The base is the chassis of a server power supply that slides into a bay, and it takes a 150 N pull on the handle. In mm from the case's lower left front corner (x right, y back, z up), the case is 68×185×40.4 and its front holds a 40×40×28 fan (x 21, z 20.2, screws 32 apart), a 19×27.2 snap-in inlet (55.1, 15.4), a 4.6 lamp bezel (48, 35.4) and handle pivots 3.1 thick at y −4.8, z 20.2, beside knuckles that end at x 1.4 and 40.6 and need stops 3.6 above and below the pivot. A board stands on 4.2 clinch standoffs at x, y (6, 35.5), (61.8, 34.5), (6, 179) and (59.5, 179), an M4 earth stud at (47.8, 24.5), and a 0.8 cover closes the top and right side; 200,000 are needed a year. M2.5 screws pass through the floor into two spacers under the board at x, y (8, 131) and (60, 112) and into two 6 wide cleats of the cover at (63, 25.5) and (63, 70). Others pass through the left wall into the cover at y 36, 124.5 and 168, z 34.7, and into a rear grille at y 179.3, z 16 and 32; one more comes through the cover into the right wall at y 178, z 4.8. A latch arm on the cover's right wall passes the front panel at z 31.2 to 35.6 and, when pressed, must stop against it at x 62.7.

Floor, walls, front panel and handle ears come from one blank of 0.8 mm galvanised steel, because 200,000 a year pays for a progressive die. Sheet above and below the fan would leave it 38.8 mm, so the floor is cut away there.

The pull decides the front. Each ear lies in the plane of a wall: the left one in the side wall, the right one in a gusset wall that folds up from the floor beside the fan and tapers toward the back. Each takes 75 N, and at its hole (6.8 − 3.3) × 0.8 = 2.8 mm² sees 27 MPa. The ears widen to 7.14 mm at their roots, which serve as the handle's stops.

The panel is also the fan guard: a 21 mm hub on four spokes 1.3 mm wide. Its right flange is riveted to a tab of the floor. The right wall is only 8 mm high, since the cover closes that side. Screw holes in the floor and the left wall are countersunk so that the case slides freely.

The model, in CadQuery:

```python
"""Base. Floor, left wall, low right wall and front panel in one. Both handle ears lie in the plane of a wall."""

import cadquery as cq

WIDTH, HEIGHT, LENGTH, SHEET = 68, 40.4, 185, 0.8
MID, CORNER = SHEET / 2, 2 * SHEET
BAY_X, BAY_Y = 42.5, 30.5  # top and floor are cut away here for the fan
KERB = 8
RIB_Y, RIB_Z, RIB_L, RIB_W, RIB_H = 4.8, 17.5, 13, 0.8, 0.5  # keys the front panel into the cover's slit
FLANGE_END, PANEL_RIVET, LAP = 10.2, (5.8, 5), 0.05  # the panel's flange is riveted to a tab of the floor
LIP_SCREWS = [(y, 34.7) for y in (36, 124.5, 168)]
GRILLE_SCREWS, KERB_SCREW = [(179.3, 16), (179.3, 32)], (178, 4.8)
CLEAT_W = 6
CLEATS = [(63, 25.5), (63, 70)]
CASE_THREAD, COLLAR_H, SINK_D, SINK_HOLE = 2.5, 0.9, 3.9, 2.7
FAN_X = 21
FAN_Z = HEIGHT / 2
FAN_HOLES = 32
FAN_SCREW_HOLE = 4.2
GUARD_R, GUARD_FLATS, HUB_R, SPOKE = 19.5, 37, 10.5, 1.3
PIVOT_Y = -4.8
EAR_R = 3.4
EAR_HOLE = 3.3
EAR_POCKET = EAR_R + 0.2
INLET_X = 55.1
INLET_Z = 15.4
INLET_BODY = (19, 27.2, 17.5)
EARTH_STUD = (47.8, 24.5)
STUD_D = 4
BARREL_D = 3.4
BARREL_X = (4.5, 9)
GUIDE_AT, GUIDE_L, GUIDE_GAP, GUIDE_H = (EARTH_STUD[0] + sum(BARREL_X) / 2, EARTH_STUD[1]), 5, BARREL_D + 0.2, 1.6  # two lips keep the lug from turning
LAMP_X = 48
LAMP_Z = 35.4
LAMP_HOLE = 4.6
RIVET_HOLE = 3.1
SLOT_X, ARM_STOP = 52.5, 62.7
POSTS, POST_D = [(6, 35.5), (61.8, 34.5), (6, 179), (59.5, 179)], 4.2
SPACERS = [(8, 131), (60, 112)]
X, Z = cq.Vector(1, 0, 0), cq.Vector(0, 0, 1)


def block(x, y, z):
    return cq.Workplane(origin=(x[0], y[0], z[0])).box(x[1] - x[0], y[1] - y[0], z[1] - z[0], centered=False)


def rod(start, way, d, length):
    return cq.Solid.makeCylinder(d / 2, length, cq.Vector(start), way)


def bent(outside, inside, corners):
    """Sheet between two blocks; each corner has an inner radius of SHEET."""
    hollow = block(*inside).edges(corners).fillet(SHEET)
    return block(*outside).edges(corners).fillet(CORNER).cut(hollow)


def countersink(outside, way, d=SINK_D, hole=SINK_HOLE):
    cone = cq.Solid.makeCone(d / 2, hole / 2, (d - hole) / 2, cq.Vector(outside), way)
    return cq.Workplane(obj=cone).union(rod(outside, way, hole, SHEET))


right, top, inner = WIDTH - SHEET - MID, HEIGHT - SHEET, 2 * FAN_X - MID
kerb_y, tab_x, inner_y, ear_gap = FLANGE_END + SHEET, right - SHEET - LAP, (SHEET + 0.1, BAY_Y - 1.5), EAR_POCKET + 0.7

# Floor with the left wall and the low right wall
base = bent(
    ((0, right + MID), (kerb_y, LENGTH), (0, top)),
    ((SHEET, right - MID), (kerb_y, LENGTH), (SHEET, top)),
    "|Y and <Z",
).cut(block((right - MID, right + MID), (kerb_y, LENGTH), (KERB, top)))
base = (
    base.cut(block((0, inner + 2), (0, BAY_Y), (0, 2)))
    .union(block((inner + 2, tab_x - 2), (inner_y[0], kerb_y), (0, SHEET)))
    .union(block((0, SHEET), (147, 159), (top, HEIGHT)))
)
tab_top = PANEL_RIVET[1] + 4.5
base = base.union(
    bent(
        ((tab_x - 2, tab_x + MID), (1.8, FLANGE_END), (0, tab_top)),
        ((tab_x - 2, tab_x - MID), (1.8, FLANGE_END), (SHEET, tab_top)),
        "|Y and >X and <Z",
    )
)

# A gusset wall beside the fan takes the right ear's pull into the floor
base = base.union(
    bent(
        ((inner - MID, inner + 2), inner_y, (0, KERB)),
        ((inner + MID, inner + 2), inner_y, (SHEET, KERB)),
        "|Y and <X and <Z",
    )
)
base = base.union(
    cq.Workplane("YZ", origin=(inner - MID, 0, 0))
    .polyline([(inner_y[0], KERB), (inner_y[1], KERB), (6, top - CORNER), (inner_y[0], top - CORNER)])
    .close()
    .extrude(SHEET)
)

# Front panel
panel = bent(
    ((0, right + MID), (0, kerb_y), (0.1, top)),
    ((SHEET, right - MID), (SHEET, kerb_y), (0.1, top)),
    "|Z and <Y",
).cut(block((right - MID, right + MID), (FLANGE_END, kerb_y), (0, top)))
base = (
    base.union(panel)
    .cut(block((0, 2.2), (0, kerb_y), (0, 2)))
    .union(block((CORNER, BAY_X - 0.2), (0, SHEET), (top, HEIGHT - 0.1)))
)
for x, z in ((SLOT_X, 36.2), (ARM_STOP, 30.6)):  # steps under the cover and the latch
    base = base.cut(block((x, WIDTH), (0, kerb_y), (z, HEIGHT)))

# Fan guard
fan = cq.Workplane("XZ", origin=(FAN_X, 0, FAN_Z))
guard = (
    fan.circle(GUARD_R)
    .extrude(-SHEET)
    .intersect(fan.rect(GUARD_FLATS, GUARD_FLATS).extrude(-SHEET))
    .cut(fan.circle(HUB_R).extrude(-SHEET))
)
for turn in (0, 90, 180, 270):
    guard = guard.cut(
        fan.transformed(rotate=(0, 0, turn))
        .transformed(rotate=(0, 0, -11), offset=(11.1, 9.8, 0))
        .rect(SPOKE, 18)
        .extrude(-SHEET)
    )
# All corners of the windows; the hub's seam lies at the height of the axis
guard = guard.edges("|Y").filter(lambda e: abs(e.Center().z - FAN_Z) > 0.1).fillet(0.6)
base = base.cut(guard).cut(
    fan.rarray(FAN_HOLES, FAN_HOLES, 2, 2).circle(FAN_SCREW_HOLE / 2).extrude(-SHEET)
)

# Inlet and lamp
base = base.cut(
    cq.Workplane("XZ", origin=(INLET_X, 0, INLET_Z))
    .rect(INLET_BODY[0] + 0.2, INLET_BODY[1] + 0.2)
    .extrude(-SHEET)
    .edges("|Y")
    .fillet(0.6)
).cut(cq.Workplane("XZ", origin=(LAMP_X, 0, LAMP_Z)).circle(LAMP_HOLE / 2).extrude(-SHEET))

# Handle ears; their wider roots are the handle's stops
base = (
    base.cut(block((0, 5), (0, 2), (FAN_Z - ear_gap, FAN_Z + ear_gap)))
    .cut(block((inner - 3.6, inner + 1.6), (0, SHEET), (FAN_Z - EAR_POCKET - 0.1, FAN_Z + EAR_POCKET + 0.1)))
    .cut(block((0, CORNER), (0, CORNER), (FAN_Z, HEIGHT)))
    .union(block((0, SHEET), (SHEET, CORNER), (FAN_Z + ear_gap, top)))
)
root = EAR_POCKET - 0.03
for x in (0, inner - MID):
    pivot = cq.Workplane("YZ", origin=(x, PIVOT_Y, FAN_Z))
    ear = (
        pivot.polyline([(0, EAR_R), (0, -EAR_R), (1.5, -root), (7, -root), (7, root), (1.5, root)])
        .close()
        .extrude(SHEET)
        .union(pivot.circle(EAR_R).extrude(SHEET))
        .cut(pivot.circle(EAR_HOLE / 2).extrude(SHEET))
    )
    base = base.union(ear)

# Rivet and rib of the panel's flange
base = base.cut(countersink((right + MID, *PANEL_RIVET), -X, RIVET_HOLE + 1, RIVET_HOLE))
base = base.cut(rod((right - MID, *PANEL_RIVET), -X, RIVET_HOLE + 0.2, 2 * SHEET))
rib = (
    cq.Workplane("YZ", origin=(right + MID, RIB_Y, RIB_Z))
    .rect(RIB_W + 2 * RIB_H, RIB_L + 2 * RIB_H)
    .extrude(RIB_H, taper=45)
)
base = base.union(rib).cut(rib.translate((-SHEET, 0, 0)))

for y, z in LIP_SCREWS + GRILLE_SCREWS:
    base = base.cut(countersink((0, y, z), X))

# A drawn and tapped collar on the right wall's inner face
base = base.union(rod((right - MID, *KERB_SCREW), -X, CASE_THREAD + SHEET, COLLAR_H))
base = base.cut(rod((right + MID, *KERB_SCREW), -X, CASE_THREAD, SHEET + COLLAR_H))

for _, y in CLEATS:
    base = base.cut(
        block((right + MID - CORNER, WIDTH), (y - CLEAT_W / 2 - 0.6, y + CLEAT_W / 2 + 0.6), (0, KERB))
    )
for at in CLEATS + SPACERS:
    base = base.cut(countersink((*at, 0), Z))
for post in POSTS:
    base = base.cut(rod((*post, 0), Z, POST_D, SHEET))
base = base.cut(rod((*EARTH_STUD, 0), Z, STUD_D, SHEET))

# Lips of the lug's guide, bent up out of the floor
base = base.cut(
    cq.Workplane(origin=(*GUIDE_AT, 0))
    .rarray(1, GUIDE_GAP + GUIDE_H + 3 * MID, 1, 2)
    .rect(GUIDE_L, GUIDE_H + MID)
    .extrude(SHEET)
).union(
    cq.Workplane(origin=(*GUIDE_AT, MID))
    .rarray(1, GUIDE_GAP + SHEET, 1, 2)
    .rect(GUIDE_L, SHEET)
    .extrude(GUIDE_H + MID)
)

result = base
```
